We need the link between a forearm strap and the rigid shell of a hand orthosis, one on each side of the arm near the wrist.

The shell offers a flat vertical land, 35 mm long and 7 mm high, with a 3.4 mm slot along it. An M3 x 8 button screw goes through the slot into a 2.4 mm nut behind 1.9 mm of wall. Take the screw's centre as datum. The shell's lower edge runs about 10 mm below it, and the strap has to turn under that edge. The strap is 25 mm wide and 1.5 mm thick. It passes round the part and back on itself, and pulls down with up to 50 N, as much as 20° off vertical.

It lies against a sleeve or bare skin, and gets sweaty. Make 300 a year.

The strap needs a round bar below the shell's edge, and a plate that can swing to follow the pull. One screw hole of 3.4 mm does that: slackened, the anchor slides and turns; tightened, it stays.

The screw leaves 8 - 1.9 - 2.4 = 3.7 mm, so the plate is 3.5 mm thick. The bar's centre is 17 mm below the screw. Its diameter is 5 mm, thicker than the plate, so the webbing folds round a curve and not over plate edges. The window above it is 28 x 4.5 mm, which passes the 25 mm strap.

With 50 N spread over the strap's width, the bar sees about 195 N mm, or 195 / 12.3 = 16 MPa. PA12 carries that. Powder printing makes the round bar inside the flat frame in one piece, with no tool.

CAD program (build123d, mm):

```python
"""Wrist anchor."""

from collections import namedtuple
from build123d import *

Anchor = namedtuple("Anchor", "along drop swing")
WRIST_ANCHOR = Anchor(59, 17, 20)
ANCHOR_T, ANCHOR_W, ANCHOR_WINDOW, ANCHOR_BAR_D = 3.5, 34, (28, 4.5), 5
M3_CLEAR = 3.4


def rounded(corners):
    """A polygon with its own radius at each corner."""
    with BuildSketch() as outline:
        Polygon(*[corner[:2] for corner in corners], align=None)
        for x, y, radius in corners:
            if radius:
                fillet(outline.vertices().sort_by_distance((x, y, 0))[0], radius)
    return outline.sketch


drop = WRIST_ANCHOR.drop

half, (window_w, window_h) = ANCHOR_W / 2, ANCHOR_WINDOW
lintel = ANCHOR_BAR_D / 2 + window_h - drop
right = [(4, 4, 3.5), (9, lintel + 3.5, 2), (half, lintel + 3.5, 2.5), (half, -drop - ANCHOR_BAR_D / 2 - 0.2, 2.5)]
with BuildPart() as anchor:
    with BuildSketch(Plane.XZ):
        add(rounded([(-x, z, r) for x, z, r in right] + right[::-1]))
        Circle(M3_CLEAR / 2, mode=Mode.SUBTRACT)
        with Locations((0, lintel)):
            Rectangle(window_w, drop, align=(Align.CENTER, Align.MAX), mode=Mode.SUBTRACT)
    extrude(amount=ANCHOR_T, dir=(0, 1, 0))
    with Locations((0, ANCHOR_T / 2, -drop)):
        Cylinder(ANCHOR_BAR_D / 2, window_w + 2, rotation=(0, 90, 0))  # the bar that the strap folds round

result = anchor.part
```
